Electronics on the flat side of a rented power tool need a cover that survives knocks. Take the flat and the cover's front end as zero. A board 20 mm wide, its corners rounded to 1 mm, lies from 37.5 to 97.5 mm; parts on it are up to 4.6 mm high, but from 80 mm on a plug and its ribbon reach 12.8 mm. A connector block 21.3 mm wide stands from 105 to 130.7 mm and closes the rear; it is 17.5 mm high from 112 mm on, and before that a low foot, over which screws, socket and leads reach 13.9 mm, and the socket's shell 15.9 mm from 111 mm on. A cable comes out of the tool between 8 and 25 mm and runs back to the board along the middle. M2.5 threads are ready 8.1 mm either side of the middle: in the flat at 33.5 mm, and in the block's top at 115.5 and 123.5 mm. A 32 × 13.5 mm rating label goes on the outside. The flat is 27 mm wide between its rounded edges. The cover must be earthed, and 200 are needed a year.

Knocks and earthing call for metal, and 200 a year don't pay for a die. I mill it from 6061: outline and hollow from the inside, the crown from the outside.

The cover is 130.5 mm long and 25.5 mm wide with 2 mm side walls, so the hollow is 21.5 mm wide and slips over the block with 0.1 mm each side. The hollow rises in three steps to suit what lies below: 7 mm high at the front, 15.3 mm from 67 mm on, and 17.5 mm from 108 mm on, for the socket's shell and the block's high part, which supports the roof. Outside, a low crown leads through a hollow ramp to a high one, so the front stays low.

At 33.5 mm two bosses carry the long front screws and leave a 10.8 mm neck for the cable. The label lies in a recess, out of reach of scuffs, over 1.3 mm of roof. The countersinks are masked when anodising, so that the screws earth the cover.

The part in build123d (millimetres):

```python
"""Side cover."""

from build123d import *

CLEAR = {2: 2.4, 2.5: 2.9}  # clearance holes
SINK_D = {2: 4.5, 2.5: 5.6}  # countersunk heads
COVER_L = 130.5
COVER_W = 25.5
COVER_ARCH, COVER_NOSE_R, COVER_REAR_R, COVER_EDGE_R = 3.7, 4, 1.6, 1.5
CROWN_FRONT = [(-1, 8.3), (25.5, 10), (49.5, 10.6)]  # three points of an arc; a hollow ramp leads on to the rear one
CROWN_REAR = [(64.3, 17), (97.5, 18.9), (COVER_L + 1, 19.7)]
CROWN_CREASE_R = 5
LABEL_AT, LABEL_L, LABEL_W, LABEL_FLOOR, LABEL_R, LABEL_FLOOR_R = 84, 36, 16, 16.6, 2.2, 1
COVER_WALL, ROOM_R, BOSS_W, BOSS_R, NECK_W = 2, 3.2, 6, 2, 10.8
ROOMS = [(3.5, 7), (67, 15.3), (108, 17.5)]  # where each step of the hollow begins, and its height
COVER_SCREW_Y = 8.1
FRONT_SCREWS_AT = 33.5
REAR_SCREWS_AT = (115.5, 123.5)
SCREW_SUNK = 0.15


def cover_plan():
    """The cover as seen from outside: an arched nose and a square rear end."""
    half = COVER_W / 2
    with BuildSketch() as plan:
        with BuildLine():
            Polyline((COVER_ARCH, half), (COVER_L, half), (COVER_L, -half), (COVER_ARCH, -half))
            ThreePointArc((COVER_ARCH, -half), (0, 0), (COVER_ARCH, half))
        make_face()
        fillet(plan.vertices().group_by(Axis.X)[0], COVER_NOSE_R)
        fillet(plan.vertices().group_by(Axis.X)[-1], COVER_REAR_R)
    return plan.sketch


def cover_side():
    """The cover as seen from the side, with the flat at the bottom: a low crown, a hollow ramp and a high crown."""
    with BuildSketch() as side:
        with BuildLine():
            front = ThreePointArc(*CROWN_FRONT)
            TangentArc(CROWN_FRONT[-1], CROWN_REAR[0], tangent=front % 1)
            ThreePointArc(*CROWN_REAR)
            Polyline(CROWN_REAR[-1], (CROWN_REAR[-1][0], 0), (CROWN_FRONT[0][0], 0), CROWN_FRONT[0])
        make_face()
        fillet(side.vertices().sort_by_distance(CROWN_REAR[0])[0], CROWN_CREASE_R)
    return side.sketch


def cover_room(start):
    """One step of the hollow, open at the rear; the lowest has a boss at each front screw."""
    inner = COVER_W - 2 * COVER_WALL
    with BuildSketch() as room:
        with Locations((start, 0)):
            Rectangle(COVER_L + 2 * ROOM_R - start, inner, align=(Align.MIN, Align.CENTER))
        if start < FRONT_SCREWS_AT:
            with Locations(*[(FRONT_SCREWS_AT, side * (NECK_W + inner) / 2) for side in (1, -1)]):
                RectangleRounded(BOSS_W, inner, BOSS_R, mode=Mode.SUBTRACT)
        fillet(room.vertices().filter_by(lambda v: abs(v.Y) > inner / 2 - 0.01), ROOM_R)
    return room.sketch


def screw_seat(x):
    """The height of a countersunk head in the cover, just under the crown."""
    return round(max(p.Y for e in cover_side().edges().filter_by(GeomType.CIRCLE) for p in e.find_intersection_points(Axis((x, 0, 0), (0, 1, 0)))) - SCREW_SUNK, 2)


with BuildPart() as recess:
    with BuildSketch(Plane.XY.offset(LABEL_FLOOR)):
        with Locations((LABEL_AT, 0)):
            RectangleRounded(LABEL_L, LABEL_W, LABEL_R)
    extrude(amount=LABEL_W)
    fillet(recess.edges().group_by(Axis.Z)[0], LABEL_FLOOR_R)
with BuildPart() as cover:
    extrude(cover_plan(), COVER_W, dir=(0, 0, 1))
    extrude(Plane.XZ * cover_side(), COVER_W, both=True, mode=Mode.INTERSECT)
    crown = cover.faces().filter_by(lambda f: f.normal_at().Z > 0.1)
    walls = cover.faces().filter_by(lambda f: abs(f.normal_at().Z) < 0.01)
    fillet([edge for edge in crown.edges() if edge in walls.edges()], COVER_EDGE_R)
    add(recess.part, mode=Mode.SUBTRACT)
    for start, height in ROOMS:
        extrude(cover_room(start), height, dir=(0, 0, 1), mode=Mode.SUBTRACT)
    for x in (FRONT_SCREWS_AT, *REAR_SCREWS_AT):
        with Locations(*[(x, side * COVER_SCREW_Y, screw_seat(x) + 0.5) for side in (1, -1)]):
            CounterSinkHole(CLEAR[2.5] / 2, SINK_D[2.5] / 2 + 0.5, counter_sink_angle=90)

result = cover.part
```
